- One of a pair that holds an 11 g flight camera in a quadcopter's nose and lets the pilot set its aim from level to 45° up.
- Datum: top of the base plate; y is measured forward from the frame centre.
- The camera is 22 mm wide. In its side are two M2 threads: the pivot at y = 61.5 mm, 20.3 mm high, and a second one 6.2 mm below and 1.8 mm behind it when the camera is level.
- The base plate has a slot 1.7 mm wide and 19.1 mm long, centred on y = 53. The deck, on posts 32 mm tall, has a matching notch. Both plates are 2 mm thick. Two of the posts, 5.2 mm in diameter, stand in line with the slot at y = 26 and 76 mm.
- Hard manoeuvres load the camera with about 1.4 N; the setting must hold.
- Should not conduct. 2,000 a year.

A flat plate does both jobs here, so I rout it from 1.5 mm phenolic laminate, which fits the 1.7 mm slot with room for thick sheet.

The pivot is a 2.1 mm hole. The second screw runs in an arc slot of 6.5 mm radius round it, covering 45°. The slot's ends are the stops, and tightening the screw on its washer locks the aim by friction.

Tabs 19 mm long and 1.8 mm high enter the base plate and deck without standing proud of either. Round reliefs at their roots let a cutter leave a square shoulder. Between the shoulders the plate is 32.05 mm tall, 0.05 mm more than the posts, so the deck springs slightly and clamps it. A window behind the pivot saves weight. The plate also has a small hole and a short slot near its rear edge.

CAD program (OpenSCAD, mm):

```openscad
// Side plate. Here x runs rearward from the frame centre, so the brief's y is -x; y is the height above the base plate.

$fn = 96;

SIDE_T = 1.5;
POST_LENGTH = 32;
M2_HOLE = 2.1;
TAB_Y = -53;
TAB_LENGTH = 19;
TAB_HEIGHT = 1.8;
TAB_RELIEF = 2;                           // cutter reliefs let square tabs fill square slots
RELIEF_R = 0.9;
LOWER_RELIEF = 2.5;
UPPER_RELIEF = 1.2;
SIDE_PINCH = 0.05;                        // the top plate springs so far to reach the standoffs, and clamps the side plates
SIDE_HEIGHT = POST_LENGTH + SIDE_PINCH;
SIDE_FRONT = [[-72.5, SIDE_HEIGHT, 1], [-72.5, 27, 6], [-68, 19, 12], [-72.5, 9, 10], [-72.5, 0, 1]];
SIDE_REAR = [[-30, 0, 1], [-30, 5, 2], [-36.5, 8, 3], [-34.5, 17, 20], [-30, SIDE_HEIGHT, 1]];
SIDE_WINDOW = [[-42, 25, 1.2], [-60.5, 25, 1.2], [-49, 16.5, 1.5]];
SIDE_SLOT_AT = [-43, 10];
SIDE_SLOT = [7, 2];
SIDE_SLOT_ANGLE = -12;
SIDE_HOLE_AT = [-40.5, 15.5];
PIVOT_Y = -61.5;
PIVOT_HEIGHT = 20.3;
TILT_MAX = 45;
PIVOT_HOLE = [3.2, 0];                    // M2 threads in each side of the level camera: [up, forward]
LOCK_HOLE = [-3, -1.8];

LOCK_RADIUS = norm(LOCK_HOLE - PIVOT_HOLE);
LOCK_ANGLE = atan2(LOCK_HOLE[0] - PIVOT_HOLE[0], PIVOT_HOLE[1] - LOCK_HOLE[1]);

function reverse(list) = [for (i = [len(list) - 1 : -1 : 0]) list[i]];
function xy(corner) = [corner[0], corner[1]];
function unit(v) = v / norm(v);
function arc(centre, radius, start, sweep) =
    let (steps = max(1, ceil($fn * abs(sweep) / 360)))
    [for (i = [0 : steps])
        let (a = start + sweep * i / steps)
        centre + radius * [cos(a), sin(a)]];

// The arc that rounds the corner at p, between its neighbours.
function rounded(before, p, after, radius) =
    let (
        u = unit(before - p),
        v = unit(after - p),
        angle = acos(u * v),
        centre = p + unit(u + v) * radius / sin(angle / 2),
        start = p + u * radius / tan(angle / 2) - centre,
        turn = cross(u, v) < 0 ? 1 : -1
    )
    arc(centre, radius, atan2(start[1], start[0]), turn * (180 - angle));

// A polygon with a radius at each corner.
module outline(corners) {
    n = len(corners);
    polygon([for (i = [0 : n - 1])
        let (p = xy(corners[i]), radius = corners[i][2])
        each radius > 0
            ? rounded(xy(corners[(i + n - 1) % n]), p, xy(corners[(i + 1) % n]), radius)
            : [p]]);
}

// A tab on the edge at that level, from front to rear, with a cutter relief at each root.
function tab(level, way, relief) =
    [for (end = [-1, 1])
        let (
            root = TAB_Y + end * TAB_LENGTH / 2,
            outer = root + end * TAB_RELIEF,
            floor_y = level - way * relief,
            half = [[outer, level, 0], [outer, floor_y, RELIEF_R],
                    [root, floor_y, RELIEF_R], [root, level + way * TAB_HEIGHT, 0.5]]
        )
        each end < 0 ? half : reverse(half)];

module slot(size) {
    hull()
        for (side = [-1, 1])
            translate([side * (size[0] - size[1]) / 2, 0])
                circle(d = size[1]);
}

module arc_slot(radius, start, sweep, width) {
    polygon(concat(
        arc([0, 0], radius + width / 2, start, sweep),
        arc([0, 0], radius - width / 2, start + sweep, -sweep)));
    for (a = [start, start + sweep])
        rotate(a)
            translate([radius, 0])
                circle(d = width);
}

rim = concat(SIDE_FRONT, tab(0, -1, LOWER_RELIEF), SIDE_REAR, reverse(tab(SIDE_HEIGHT, 1, UPPER_RELIEF)));

linear_extrude(SIDE_T)
    difference() {
        outline(rim);
        outline(SIDE_WINDOW);
        for (at = [[PIVOT_Y, PIVOT_HEIGHT], SIDE_HOLE_AT])
            translate(at)
                circle(d = M2_HOLE);
        translate(SIDE_SLOT_AT)
            rotate(SIDE_SLOT_ANGLE)
                slot(SIDE_SLOT);
        // the ends of the lock screw's slot limit the tilt
        translate([PIVOT_Y, PIVOT_HEIGHT])
            arc_slot(LOCK_RADIUS, LOCK_ANGLE - TILT_MAX, TILT_MAX, M2_HOLE);
    }
```
